Fitters reach the gas fittings and mains wiring of a benchtop vacuum oven from below, so the bay needs a floor that comes off with a screwdriver while the four feet stay on, and that is earthed when closed. It lies against the 20 mm bottom flanges of the cabinet's sides, 8 mm above the bench and 332 apart at their inner edges, between the inner faces of a console 37 before the cabinet's front face and a rear wall 387 behind it. Six 3.5 mm tapping screws enter the flanges 175 either side of the centre plane, 20, 178 and 336 behind the front face; the feet are 25 across, 152 either side, 8 before that face and 362 behind it. It carries only its own weight, indoors, and 500 are made a year.

As nothing rests on it, the floor can be thin: 0.8 mm galvanised steel, laser cut and folded on a press brake. It needs no paint, and the heads of its screws earth it through the bare zinc. Four 27 mm holes leave 1 mm round each foot, so the sheet drops off over them. With smaller holes the feet would have to come out first. At front and rear an 8 mm lip turns up into the bay. The lips stiffen the two edges that have no screws, and stand 0.5 mm inside console and rear wall, which brings the screw holes within 0.5 mm of line from front to back as the floor goes up. Sideways the feet guide it to within 1 mm, and the fitter shifts the sheet by hand until the screws enter. The lips are 328 mm long, to pass between the sides' flanges with 2 mm to spare at each end. The screw holes are 4.2 mm.

The model, in build123d:

```python
"""Floor. Unscrews for the fittings and the wiring, and comes off over the feet.
x = 0 is the centre plane, y runs rearward from the cabinet's front face, and z = 0 is the floor's underside, 7.2 above the bench."""

from build123d import *

Y = Vector(0, 1, 0)
Z = Vector(0, 0, 1)
SIDES = (-1, 1)
CLEAR = {3: 3.4, 3.5: 4.2, 4: 4.5, 6: 6.6}
WIDTH = 372
DEPTH = 388
HALF = WIDTH / 2
SHEET = 1.0  # every bend's inside radius is one thickness
REAR_Y = DEPTH - SHEET
BOTTOM_FLANGE = 20
CONSOLE_Y = -38
FLOOR_T, FLOOR_LIP = 0.8, 8
FLOOR_SCREWS = [(s * (HALF - 11), y) for s in SIDES for y in (20, 178, 336)]
RAIL_Y = (-8, 362)
FOOT_D = 25
FOOT_PITCH = 304
FEET = [(s * FOOT_PITCH / 2, y) for y in RAIL_Y for s in SIDES]


def disc(d, z0, z1, mode=Mode.ADD, at=((0, 0),)):
    with Locations(*[(x, y, (z0 + z1) / 2) for x, y in at]):
        Cylinder(d / 2, z1 - z0, mode=mode)


def block(wide, high, z0, z1, mode=Mode.ADD, at=((0, 0),)):
    with Locations(*[(x, y, (z0 + z1) / 2) for x, y in at]):
        Box(wide, high, z1 - z0, mode=mode)


def outline(*corners):
    """A face through corners (u, v), or (u, v, radius) where one is rounded."""
    turning = sum(a[0] * b[1] - b[0] * a[1] for a, b in zip(corners, corners[1:] + corners[:1]))
    with BuildSketch() as face:
        Polygon(*[c[:2] for c in (corners if turning > 0 else corners[::-1])], align=None)
        for u, v, radius in (c for c in corners if len(c) == 3):
            fillet(face.vertices().sort_by_distance((u, v, 0))[0], radius)
    return face.sketch


def flange(middle, length, out, up, height, t=SHEET, wider=0, mitre=False):
    """A square bend and its leg. middle lies where the two outer faces would meet; out leads off the sheet, up along the leg."""
    half, back = length / 2 + wider, (height - 2 * t) * mitre
    with BuildPart() as leg:
        with BuildSketch(Plane(Vector(middle) + (up - out) * 2 * t, x_dir=out, z_dir=up.cross(out))):
            Circle(2 * t)
            Circle(t, mode=Mode.SUBTRACT)
            Rectangle(2 * t, 2 * t, align=Align.MIN, mode=Mode.INTERSECT)
        extrude(amount=length / 2, both=True)
        face = outline((-half, 2 * t), (half, 2 * t), (half - back, height), (back - half, height))
        extrude(Plane(middle, x_dir=up.cross(out), z_dir=out) * face, t, dir=-out)
    return leg.part


front, rear = CONSOLE_Y + 1.5, REAR_Y - 0.5
with BuildPart() as floor:
    block(WIDTH - 6, rear - front - 4 * FLOOR_T, 0, FLOOR_T, at=[(0, (front + rear) / 2)])
    fillet(floor.edges().filter_by(Axis.Z), 3)
    for s, y in ((-1, front), (1, rear)):
        add(flange((0, y, 0), WIDTH - 2 * BOTTOM_FLANGE - 4, Y * s, Z, FLOOR_LIP, FLOOR_T))
    disc(CLEAR[3.5], 0, FLOOR_T, Mode.SUBTRACT, FLOOR_SCREWS)
    disc(FOOT_D + 2, 0, FLOOR_T, Mode.SUBTRACT, FEET)

result = floor.part
```
